A field robot's lift-off rain cover needs its left side, 20 a year, welded to a stainless strip that forms front, roof and rear. From the front wall's inside and the floor's underside, the upright wall runs 1,453 mm back and 440 mm up; above it a slope leans in by 265 mm to the roof's edge, 690 mm up, and its ends follow the strip from 0 to 296 mm in front and from 1,423 to 536 mm behind. Six M6 nuts sit in the floor's lip 18 mm up, from 28 mm at 272 mm pitch; plugs with 54 and 29 mm bodies and 70 and 45 mm rain collars pass through 67 mm back, at 385 and 318 mm up, and a 12 mm microphone sits at 411 mm back and 417 mm up.

Wall and slope could be two panels, but that would put a weld of more than 1.4 m along the eave, where thin sheet warps and water stands. One laser-cut blank with a single fold along the eave avoids it. I use 1.5 mm stainless 304, the same metal as the strip, which is TIG-welded to it and then passivated, so it needs no paint.

The cover goes on and off, so its holes must forgive small errors. The six screw holes are 7.5 mm for M6. The plug openings are 60 and 35 mm, 3 mm clear of the plug bodies all round, so the cover can settle without touching them. Each collar still overlaps its opening by 5 mm and keeps the rain out. The microphone has a close hole of 12.5 mm, since it travels with the cover.

The model, in build123d:

```python
"""Left cover side, in the robot's own frame: x runs to the rear, with the front wall's inside at -766;
z runs up from the ground, with the floor's underside at 400; y = 0 is the robot's middle, and its left is -y."""

import math
from build123d import *

HOOP = (30, 30, 1.5, 3)
DECK = 400  # the floor's underside
SKIN_T = 1.5
SKIN_R = 2
NOSE_X, REAR_X, BODY_Y, EAVE_Z, ROOF_Z = -766, 687, 400, 840, 1090
ROOF_X, ROOF_Y = (-470, -230), 135
LIP_X = REAR_X - HOOP[0]
SKIRT_Z, SKIRT_HOLE = 418, 7.5
SKIRT_X = [-738 + 272 * k for k in range(6)]
SIDE_MIC = (-355, 817)
MIC_HOLE = 12.5
CONNECTORS = {"Motor": (50, 60, 785), "Lamp": (25, 32, 718), "Sensor": (50, 60, 600)}  # round bulkhead connectors: thread, the nut's flats, height over the ground
SIDE_CONNECTORS = ("Motor", "Lamp")
PLUG_ROOM = 10
SOCKET_X = -699
Y = Vector(0, 1, 0)
Z = Vector(0, 0, 1)
ON_BASE = (Align.CENTER, Align.CENTER, Align.MIN)


def rod(d, start, way, length, mode=Mode.ADD):
    with Locations(Plane(start, z_dir=way)):
        Cylinder(d / 2, length, align=ON_BASE, mode=mode)


def hole(d, start, way, depth):
    rod(d, start, way, depth, Mode.SUBTRACT)


def polygon(points, plane=Plane.XY):
    return plane * Face(Wire.make_polygon(points))


def folded(line, spans, t, r, plane):
    """Sheet of thickness t on the left of a line in the plane, bent at its corners with the inside radius r.
    spans: for each leg, where its two edges lie across the plane at its start and at its end."""
    points = [Vector(p) for p in line]
    ways = [(b - a).normalized() for a, b in zip(points, points[1:])]
    turns = [math.atan2(a.cross(b).Z, a.dot(b)) for a, b in zip(ways, ways[1:])]
    backs = [0, *((r + t * (turn > 0)) * math.tan(abs(turn) / 2) for turn in turns), 0]
    legs = []
    for k, way in enumerate(ways):
        length = (points[k + 1] - points[k]).length
        legs.append([(points[k] + way * s, [a + (b - a) * s / length for a, b in zip(*spans[k])]) for s in (backs[k], length - backs[k + 1])])
    with BuildPart() as sheet:
        for way, ((a, at_a), (b, at_b)) in zip(ways, legs):
            extrude(polygon([a + Z * at_a[0], b + Z * at_b[0], b + Z * at_b[1], a + Z * at_a[1]]), t, dir=Z.cross(way))
        for way, turn, (_, (end, before)), ((_, after), _) in zip(ways, turns, legs, legs[1:]):
            low, high, left = Z * max(before[0], after[0]), Z * min(before[1], after[1]), Z.cross(way)
            edge = polygon([end + low, end + high, end + high + left * t, end + low + left * t])
            revolve(edge, Axis(end + left * (r + t if turn > 0 else -r), Z * turn), math.degrees(abs(turn)))
    return plane * sheet.part


wall = (NOSE_X, REAR_X)
with BuildPart() as side:
    add(folded([(-BODY_Y, DECK), (-BODY_Y, EAVE_Z), (-ROOF_Y, ROOF_Z)], [(wall, wall), ((NOSE_X, LIP_X), ROOF_X)], SKIN_T, SKIN_R, Plane.YZ))
    for x in SKIRT_X:
        hole(SKIRT_HOLE, (x, -BODY_Y, SKIRT_Z), -Y, SKIN_T)
    hole(MIC_HOLE, (SIDE_MIC[0], -BODY_Y, SIDE_MIC[1]), -Y, SKIN_T)
    for d, _, z in map(CONNECTORS.get, SIDE_CONNECTORS):
        hole(d + PLUG_ROOM, (SOCKET_X, -BODY_Y, z), -Y, SKIN_T)

result = side.part
```
